The cable charger of a mobile robot plugs into a latching twist socket at the rear. The socket needs a firm mount behind the plastic cover, so that the cover carries none of the plug's force. Origin: the socket's axis, on its mounting face.

- Socket: 23.6 mm body through a 24 mm hole in the mount, flange 26 x 31 mm in front, two M3 screws at (-9.5, 12) and (9.5, -12).
- Shelf under it: top face 41 mm below the axis, ending 11 mm behind the mounting face, on the cover's side. Two M4 nuts are fixed in it, 20 mm inboard of the face and 21 mm to each side.
- Load: a hand pushes or pulls the plug with up to 100 N.
- Indoors, dry, behind a window in the cover.
- 400 a year.

A 100 N push, 41 mm above the shelf, bends the foot of the mount with 4.1 N m. Sheet of 3 mm and 58 mm width has 87 mm3 there, so it sees 47 MPa. That is well within DC01, which begins to yield from about 140 MPa.

The part is a plain angle, laser-cut and bent once. The foot points inboard, because only 11 mm of shelf lie on the cover's side. It reaches 8 mm past the middle of the screw holes. The width of 58 mm comes from the nuts, 42 mm apart, with 8 mm from the middle of each to the edge. The upright ends 22 mm above the axis and backs the whole socket flange.

At 3 mm the sheet is thick enough to take the two M3 threads itself, so the socket goes on from the rear with no nuts behind it. Tumbling takes off the burrs, and zinc protects the steel.

The model, in build123d:

```python
"""Inlet bracket, drawn where it stands in the robot: the brief's origin is at (190, 412, 258).

z is up and +y points to the rear. The socket's hole positions are as seen from the rear, so their x runs toward -x here.
"""

import math
from build123d import *

SIDES = (1, -1)
ASTERN = (0, 1, 0)
RIGHT = (-1, 0, 0)
CLEAR = {3: 3.4, 4: 4.5, 5: 5.5, 6: 6.6, 8: 9}  # ISO 273, medium
SHEET = 3
SHELF_Z = 214
SHELF_TOP = SHELF_Z + SHEET
INLET_X = 190
INLET_Y = 412
INLET_Z = 258
INLET_HOLE = 24
INLET_HOLES = [(-9.5, 12), (9.5, -12)]


def facing(origin, z_dir, x_dir=None):
    return Plane(origin=origin, x_dir=x_dir, z_dir=z_dir).location


INLET_AT = facing((INLET_X, INLET_Y, INLET_Z), ASTERN, RIGHT)
INLET_FEET = [(INLET_X + s * 21, INLET_Y - 20) for s in SIDES]


def round_off(sketch, point, radius):
    fillet(sketch.vertices().sort_by_distance((*point, 0))[0], radius)


def bent_strip(line, thickness):
    """The section of a sheet folded along a middle line, with an inside radius of one thickness."""
    points = [Vector(p) for p in line]
    ways = [(b - a).normalized() for a, b in zip(points, points[1:])]
    pairs = list(zip(ways[:1] + ways, ways + ways[-1:]))
    mitres = [Vector(-a.Y - b.Y, a.X + b.X) * (thickness / 2 / (1 + a.dot(b))) for a, b in pairs]
    with BuildSketch() as strip:
        Polygon(*[p - m for p, m in zip(points, mitres)], *[p + m for p, m in zip(points, mitres)][::-1], align=None)
        for p, m, (a, b) in list(zip(points, mitres, pairs))[1:-1]:
            inward = m * math.copysign(1, a.cross(b).Z)
            round_off(strip, tuple(p + inward)[:2], thickness)
            round_off(strip, tuple(p - inward)[:2], 2 * thickness)
    return strip.sketch


def bore(points, z, diameter, reach=8):
    """Upright holes that reach so far up and down from a height."""
    with Locations(*[(x, y, z) for x, y in points]):
        Cylinder(diameter / 2, 2 * reach, mode=Mode.SUBTRACT)


upright, foot = INLET_Y - SHEET / 2, SHELF_TOP + SHEET / 2
with BuildPart() as bracket:
    with BuildSketch(Plane.YZ.offset(INLET_X)):
        add(bent_strip([(upright, INLET_Z + 22), (upright, foot), (INLET_FEET[0][1] - 8, foot)], SHEET))
    extrude(amount=29, both=True)
    bore(INLET_FEET, foot, CLEAR[4])
    with BuildSketch(INLET_AT):
        Circle(INLET_HOLE / 2)
        with Locations(*INLET_HOLES):
            Circle(1.5)
    extrude(amount=-SHEET, mode=Mode.SUBTRACT)

result = bracket.part
```
